We need the finger lever of an eyelash curler. It turns on a rivet in the handle's fork and lifts the jaw through a wire link.

Datum is the rivet axis. The rivet is 2.1 mm; the fork is 3.04 mm wide inside, and its cheeks are 4.5 mm wide. A plain washer and a wave washer, up to 5 mm across and 1.2 mm high together, sit on the rivet inside the lever and press it against both cheeks.

The link is 1.6 mm wire, already bent when the lever is threaded on. Its cross length lies 12.5 mm from the axis, and its 2 mm bends begin 1 mm from the mid-plane. It needs 42 N.

The short arm swings from 24° below square to the handle, where the lever must stop on the cheeks' edges, to 21° above. It must stay free to 30° above. The finger tip, 12 mm wide, gives 10 N either way; the grips must stay 10 mm apart when shut. Yearly need: 500,000.

To turn 10 N into 42 N at 12.5 mm, the finger has to sit about 52 mm from the rivet. I bend one 2.3 mm S355 wire into a loop 13 mm wide inside and bring both strands back to the pivot. A 50.5° crank leaves the shank about 18° off the handle when shut, so the grips stay well apart.

Both ends are coined to 0.92 mm flats, 1.2 mm apart for the washers, which also gives the coining die its room. The flats are 16.5 mm long. Where they end, trimming strokes leave square shoulders about 0.5 mm high that meet the fork at 24° and stay clear to 30° on the other side.

Just beyond the flats, 480 N·mm on two round strands gives 200 MPa, against a yield of 355.

The link holes are 1.9 mm with mouths flared to 2.5 mm, so the link's bends can pass while the two flats are pinched together; at 1.2 mm apart they would jam, so the washers go in afterwards. All holes are drilled in line. The same trimming rounds the tip and cuts a 3 mm waist.

CAD program (FreeCAD, mm):

```python
"""Lever."""

import math

import FreeCAD as App
import Part
from FreeCAD import Vector

WIRE = 2.3
FLAT_T, FLAT_W, RUN_OUT = 0.4 * WIRE, 1.96 * WIRE, 1.2 * WIRE
STRAND_Y = WIRE / 2 + 0.02  # two strands side by side
WASHER_T = 0.5
WAVE_H = 0.7  # fitted height of the wave washer, which is 1 high when free; its friction keeps the lever from falling
ARM_GAP = WASHER_T + WAVE_H
ARM_Y, ARM_FACE = (ARM_GAP + WIRE) / 2, ARM_GAP / 2 + FLAT_T
PIVOT_HOLE = 2.2
LEVER_OPEN = 20  # degrees below square to the handle, from where the swings are counted; the lever itself is drawn level
CRANK_ARM, TIP_L, TIP_R = 12.5, 15, 2.2
LEVER_FLAT = 16.5  # each flat ends in a square shoulder, which meets the fork's edge as the open stop
WAIST_X, WAIST_W, WAIST_R = -7.5, 3, 3.5  # the waist is trimmed from one long flat, not left round
LINK_HOLE, LINK_FLARE = 1.9, 0.3  # its countersunk mouths let the link's bends pass
CRANK_X, CRANK_ANGLE, CRANK_R = 13.4, 50.5, 9
SHANK_L, FINGER_W, FINGER_SHOULDER, FINGER_NECK = 49, 15.3, 34, 27.4
FINGER_RADII = (6, 8.8, 9, 7.5)
SWING_OPEN = -4
SWING_CLEAR = 50  # the shoulders clear the fork so far, so that the pad ends a squeeze

X_AXIS, Y_AXIS = Vector(1, 0, 0), Vector(0, 1, 0)


def on_shank(along, out, y):
    """A corner of the lever beyond its crank."""
    c, s = math.cos(math.radians(CRANK_ANGLE)), math.sin(math.radians(CRANK_ANGLE))
    return (CRANK_X + along * c + out * s, y, out * c - along * s)


def near_side(corners):
    return [(x, -y, z) for x, y, z in corners]


ARM = [(-TIP_L, ARM_Y, 0), (CRANK_X, ARM_Y, 0)]
FINGER = [on_shank(SHANK_L, 0, -STRAND_Y), on_shank(SHANK_L, FINGER_W, -STRAND_Y),
          on_shank(FINGER_SHOULDER, FINGER_W, -STRAND_Y), on_shank(FINGER_NECK, 0, STRAND_Y)]
LEVER_PATH = (near_side(ARM) + FINGER + ARM[::-1], [CRANK_R, *FINGER_RADII, CRANK_R])


def round_wire(path, d, start=0, end=0):
    """The round part of a bent wire, which begins and ends so far from the wire's ends."""
    corners, radii = [Vector(*p) for p in path[0]], path[1]
    corners[0] += (corners[1] - corners[0]).normalize() * start
    corners[-1] += (corners[-2] - corners[-1]).normalize() * end
    edges, last = [], corners[0]
    for before, corner, after, r in zip(corners, corners[1:], corners[2:], radii):
        back, ahead = (before - corner).normalize(), (after - corner).normalize()
        half = back.getAngle(ahead) / 2
        reach = r / math.tan(half)
        middle = corner + (back + ahead).normalize() * (r / math.sin(half) - r)
        bend_start, bend_end = corner + back * reach, corner + ahead * reach
        edges.append(Part.LineSegment(last, bend_start).toShape())
        edges.append(Part.Arc(bend_start, middle, bend_end).toShape())
        last = bend_end
    edges.append(Part.LineSegment(last, corners[-1]).toShape())
    section = Part.Wire([Part.makeCircle(d / 2, corners[0], corners[1] - corners[0])])
    return Part.Wire(edges).makePipeShell([section], True, False)


def coined_end(length):
    """The far arm's flattened end and its run-out."""
    flat = Part.makeBox(length, FLAT_T, FLAT_W, Vector(-TIP_L, ARM_GAP / 2, -FLAT_W / 2))
    tip_edges = [e for e in flat.Edges
                 if e.BoundBox.XMax < -TIP_L + 0.01 and e.BoundBox.YLength > FLAT_T / 2]
    flat = flat.makeFillet(TIP_R, tip_edges)
    x = length - TIP_L
    flat_section = Part.makePolygon([
        Vector(x, ARM_FACE, -FLAT_W / 2),
        Vector(x, ARM_FACE, FLAT_W / 2),
        Vector(x, ARM_GAP / 2, FLAT_W / 2),
        Vector(x, ARM_GAP / 2, -FLAT_W / 2),
        Vector(x, ARM_FACE, -FLAT_W / 2),
    ])
    round_section = Part.Wire([Part.makeCircle(WIRE / 2, Vector(x + RUN_OUT, ARM_Y, 0), X_AXIS)])
    run_out = Part.makeLoft([flat_section, round_section], True)
    return flat.fuse(run_out)


lever = round_wire(LEVER_PATH, WIRE, LEVER_FLAT + RUN_OUT, LEVER_FLAT + RUN_OUT)
far_end = coined_end(LEVER_FLAT)
near_end = far_end.rotated(Vector(0, 0, 0), X_AXIS, 180)
lever = lever.fuse(far_end).fuse(near_end)

waist_z = WAIST_W / 2 + WAIST_R
for x, z, r in (
    (0, 0, PIVOT_HOLE / 2),
    (WAIST_X, -waist_z, WAIST_R),
    (WAIST_X, waist_z, WAIST_R),
    (-CRANK_ARM, 0, LINK_HOLE / 2),
):
    lever = lever.cut(Part.makeCylinder(r, 2 * WIRE, Vector(x, -WIRE, z), Y_AXIS))
mouth_r = LINK_HOLE / 2 + LINK_FLARE
for side in (-1, 1):
    lever = lever.cut(
        Part.makeCone(mouth_r, 0, mouth_r, Vector(-CRANK_ARM, side * ARM_FACE, 0), Vector(0, -side, 0))
    )
# shoulders: the fork's room at both ends of its swing
for swing in (SWING_OPEN, SWING_CLEAR):
    for y in (-ARM_FACE - WIRE, ARM_FACE):
        room = Part.makeBox(FLAT_W, WIRE, 2 * FLAT_W, Vector(-FLAT_W / 2, y, -FLAT_W))
        lever = lever.cut(room.rotated(Vector(0, 0, 0), Y_AXIS, LEVER_OPEN - swing))

result = lever.removeSplitter()
Part.show(result)
```
